This shaft joins motor, brake, encoder and reducer input in a robot's elbow, round a slowly turning 17.8 mm cable tube, at up to 5,400 rpm and 3.9 N m. From the front face of the rear bearing, with plus toward the reducer, it carries: 6805 bearings (25 × 37 × 7 mm) at −7 to 0 and 37 to 44 mm, a magnet rotor of 32 mm bore at 11.5 to 28.5, a 25 mm seal lip between 48 and 53, and the reducer's hub from 55.5 to 78.5, whose 24 mm bore has flats 22.5 mm apart. The shaft ends at 69.5, because the cable tube widens to 20 mm from 71.5 on. Behind, a brake disc that floats on a bore of 24.2 mm with flats 22.7 mm apart sits at −16 to −12 and an encoder ring of 22 mm bore at −36 to −30; the rear bearing must hold the shaft both ways.

Everything has to slide on from the ends, so the diameters step down from the middle: 36 mm at the rotor's stop, 32 at its seat, 28 at the bearing shoulders, 25.01 at the journals, 24 at the tails and 22 under the encoder. I turn it from C45, harden the seal's track and then grind the two journals.

The bore is 19 mm, 0.6 mm clear of the cable tube all round. Flats 22.46 mm apart drive the reducer's hub and the brake disc without keyways, which would cut into the thin wall; 1.7 mm remains. Even a round tube of 22.46 / 19 mm would see only 3.9 N m / 1,085 mm³ = 3.6 MPa.

The rear bearing sits between a shoulder and a snap ring in a 1.3 mm groove, so it holds the shaft both ways. The front journal runs on under the seal. The rotor is bonded against its 36 mm collar, which sets its place along the shaft.

The model, in build123d:

```python
"""Motor shaft 25. The front face of the rear bearing lies at z = -49.5, and +z points toward the reducer."""

import math
from dataclasses import dataclass
from build123d import *

LEAD_IN = 0.5
ENCODER_RING_END = 7
ENCODER_HUB = 6
PLATE_SPIGOT, REDUCER_PILOT, SHAFT_SEAL_T, BEARING_SHOULDER, FIT = 3, 3, 5, 2, 0.04
WINDING = 6
WINDING_GAP = 2.5
JOURNAL_GRIP = 0.01
WAVE_SPRING_T = 2
SNAP_GROOVE = 1.3
SNAP_LAND = 1.5
BOTTOM = (Align.CENTER, Align.CENTER, Align.MIN)


def polar(radius, degrees):
    return radius * math.cos(math.radians(degrees)), radius * math.sin(math.radians(degrees))


def circle_of(count, pcd, first=0):
    return [polar(pcd / 2, first + 360 * k / count) for k in range(count)]


@dataclass(frozen=True)
class Bolts:
    m: int
    length: int
    count: int
    pcd: float
    first: float = 0
    left_out: int = 0  # the last places of the circle

    @property
    def spots(self):
        return circle_of(self.count, self.pcd, self.first)[:self.count - self.left_out]


@dataclass(frozen=True)
class Drive:
    """One size of joint drive. z runs from the face that seats in the casting toward the output"""
    size: int
    flange_d: float  # reducer: bolting flange, length from its back to the output face, nose, rear pilot, output ring
    flange_t: float
    length: float
    nose_d: float
    pilot_d: float
    output_d: float
    race_d: float  # of the crossed rollers
    mount: Bolts
    keep: Bolts
    output: Bolts
    dowel: float
    web: float  # the driven link: thickness under the output screws, their steel ring, and its lip seal
    bolt_ring: tuple
    lip_seal: tuple
    ring: float  # the carrying link: length of the seat
    adapter_t: float  # motor housing
    seat_d: float
    tie: Bolts
    plate_t: float
    stator_d: float  # motor
    stator_length: float
    rotor_d: float
    rotor_bore: float
    lead_d: float
    bearing: tuple
    groove_d: float  # for the snap ring behind the fixed bearing
    flats: float
    encoder_seat: float
    encoder_d: float
    encoder: Bolts
    brake: tuple  # body diameter, length, flange thickness
    adapter_d: float  # the motor housing's flange
    spline_d: float  # the flexspline, and the width of the wave generator in it
    cam_t: float
    nose_lead: float  # what the ISO 6194-1 lead-in for the lip seal takes off the nose's diameter
    tube: tuple = None  # outside and inside diameter of the cable tube, and its seal's track
    track_d: float = None
    hat: bool = False  # the flexspline is bolted down by its brim, and the circular spline is the output

    def __post_init__(self):
        recess = self.adapter_t - REDUCER_PILOT - 0.5
        spring_seat = recess - SHAFT_SEAL_T - BEARING_SHOULDER
        bearing_front = spring_seat - WAVE_SPRING_T
        stator_front = bearing_front - self.bearing[2] - WINDING_GAP
        plate_front = stator_front - self.stator_length - WINDING_GAP
        can_end = plate_front - PLATE_SPIGOT
        shaft_tip = self.adapter_t + self.cam_t + 3
        cam_back = self.adapter_t + (self.flange_t + 1 if self.hat else -1)
        for name, value in dict(
            can_d=self.seat_d - 1, flange_z=self.adapter_t + self.flange_t, output_z=self.adapter_t + self.length,
            recess=recess, spring_seat=spring_seat, bearing_front=bearing_front, stator_front=stator_front, plate_front=plate_front, can_end=can_end,
            bearing_rear=plate_front - BEARING_SHOULDER - self.bearing[2], brake_front=can_end - self.plate_t, brake_back=can_end - self.plate_t - self.brake[1],
            wave_back=self.adapter_t - 1, wave_front=self.adapter_t - 1 + self.cam_t, shaft_tip=shaft_tip, tail_d=self.bearing[0] - 1, lead_radius=self.stator_d / 2 - 5.5,
            cam_back=cam_back, tube_seal_z=cam_back + self.cam_t / 2 if self.hat else shaft_tip + 5, name=f"{self.size} hat" if self.hat else self.size, mount_dowel_d=max(self.dowel, 4),
            keep_sink=self.adapter_t + self.flange_t - 1 - self.keep.length, bolt_face_d=self.bolt_ring[1] + 1,
            mount_dowel=polar(self.mount.pcd / 2, self.keep.first + 2 * 360 / self.mount.count),
            output_dowel=polar(self.output.pcd / 2, self.output.first - (self.output.left_out + 1) * 180 / self.output.count),
        ).items():
            object.__setattr__(self, name, value)


MEDIUM = Drive(25, 107, 10, 46, 86, 67, 63, 72, Bolts(5, 25, 10, 96, 18), Bolts(3, 16, 2, 96), Bolts(6, 20, 12, 50, 135, 2), 4, 8, (38, 62), (98, 6), 16,
               7, 83, Bolts(3, 20, 6, 75, 30), 9, 69, 30, 42, 32, 4, (25, 37, 7), 23.9, 22.5, 22, 60, Bolts(3, 12, 3, 50, 90), (68, 19, 4), 107, 63, 10, 4.5, (18, 16), 20)


def outline(points, plane=Plane.XZ):
    """A closed sketch through the points; a third number rounds that corner."""
    with BuildSketch() as sketch:
        Polygon(*[p[:2] for p in points], align=None)
        for x, y, *radius in points:
            if radius:
                fillet(sketch.vertices().sort_by_distance((x, y, 0))[0], radius[0])
    return plane * sketch.sketch


def turn(points, plane=Plane.XY, mode=Mode.ADD):
    """Revolves a half section (radius, height) about the plane's normal."""
    revolve(outline(points, Plane(plane.origin, plane.x_dir, -plane.y_dir)), Axis(plane.origin, plane.z_dir), mode=mode)


def ring(inside, outside, low, high, plane=Plane.XY, mode=Mode.ADD):
    turn([(inside / 2, low), (outside / 2, low), (outside / 2, high), (inside / 2, high)], plane, mode)


def motor_shaft_section(d, stock=0):
    """The outside, from the encoder's end to the wave generator's; stock is left on the two k5 journals for grinding."""
    end, ring_z, tip, c = d.brake_back - ENCODER_RING_END, d.brake_back - ENCODER_RING_END + ENCODER_HUB, d.shaft_tip, LEAD_IN
    seat, tail, journal, rotor = (d.encoder_seat - FIT) / 2, (d.tail_d - FIT) / 2, (d.bearing[0] + JOURNAL_GRIP) / 2 + stock, (d.rotor_bore - FIT) / 2
    rear, front, stack = d.bearing_rear + d.bearing[2], d.bearing_front - d.bearing[2], d.stator_front - WINDING
    step, land = d.bearing[0] / 2 + 1.5, d.bearing_rear - SNAP_GROOVE - SNAP_LAND
    return [(seat - 0.3, end), (seat, end + 0.3), (seat, ring_z), (tail, ring_z), (tail, land - 1), (journal, land + 2 * stock), (journal, rear), (step, rear),
            (step, rear + 8), (rotor - c, rear + 8), (rotor, rear + 8 + c), (rotor, stack), (rotor + 2, stack), (rotor + 2, stack + 3), (step, stack + 3), (step, front),
            (journal, front), (journal, d.wave_back - 1.5 - 2 * stock), (tail, d.wave_back - 0.5), (tail, tip - c), (tail - c, tip)]


def shaft_flats(d):
    """From and to: the flats that drive the brake disc, and those that drive the wave generator."""
    return (d.brake_back - ENCODER_RING_END, d.brake_front - 1), (d.wave_back, d.shaft_tip)


d = MEDIUM

outside, bore = motor_shaft_section(d), (d.tube[0] + 1) / 2 if d.tube else 0
with BuildPart() as shaft:
    turn([(bore, outside[0][1]), *outside, (bore, outside[-1][1])])
    ring(d.groove_d, d.bearing[0] + 1, d.bearing_rear - SNAP_GROOVE, d.bearing_rear, mode=Mode.SUBTRACT)
    for low, high in shaft_flats(d):
        with Locations(*[(0, side * ((d.flats - FIT) / 2 + 5), low) for side in (1, -1)]):
            Box(d.tail_d, 10, high - low, align=BOTTOM, mode=Mode.SUBTRACT)

result = shaft.part
```
